What's needed is a grip for dragging a 21 kg rack unit forward. There is one on each side, 800 a year in all, and either may have to take 210 N alone, straight out.

It mounts on a 4 mm thick flange, 19.8 mm wide and 132.5 mm high, beside the case. From the case's side face and mid-height, M4 screws come through the flange from behind, 8.5 mm out, at ±58 mm, and stand 8 mm proud of its front. The flange also takes the M6 rack screws, 11.05 mm out, at ±28.6 mm. A straight screwdriver must get to those with the grip in place. A gloved hand should fit behind it. It will be wiped with a damp cloth.

The rack screws sit almost directly behind a plain bow, so the shape has to step aside. I bend an 8 mm stainless rod into a bow, 116 mm between feet, and crank its legs 15 degrees inward from 16 mm above the flange. That moves the grip 7 mm towards the case and leaves 5.5 mm from the rack screw's axis to the rod. Uncranked, the rod would cover that axis.

The grip's centreline is 42 mm out, which gives 38 mm of finger room. All bends have a 12 mm radius, 1.5 times the rod. The ends are drilled and tapped M4, 10 mm deep, for the 8 mm of screw.

Taken as a beam on two supports, the grip sees 210 x 116/4/50.3 = 121 MPa. 304 yields at about 200 MPa, and it needs no coating against damp cloths.

CAD program (CadQuery, mm):

```python
"""Handle. The origin is midway between the feet, on the flange's front and 8.5 mm out from the case's side face; -x points towards the case, +z forward."""

import math

import cadquery as cq

HANDLE_D, HANDLE_SPAN, HANDLE_REACH, HANDLE_R = 8, 116, 42, 12
HANDLE_TAP = 10
HANDLE_KNEE = 16
HANDLE_CRANK = 15
HANDLE_INSET = (HANDLE_REACH - HANDLE_KNEE) * math.tan(math.radians(HANDLE_CRANK))

half, leg = HANDLE_SPAN / 2, [(0, 0), (0, HANDLE_KNEE), (-HANDLE_INSET, HANDLE_REACH)]
path = cq.Wire.makePolygon(
    [cq.Vector(x, -half, z) for x, z in leg] + [cq.Vector(x, half, z) for x, z in reversed(leg)]
).fillet(HANDLE_R)

handle = cq.Workplane("XY").moveTo(0, -half).circle(HANDLE_D / 2).sweep(path)
taps = cq.Workplane("XY").rarray(1, HANDLE_SPAN, 1, 2).circle(2).extrude(HANDLE_TAP)

result = handle.cut(taps)
```
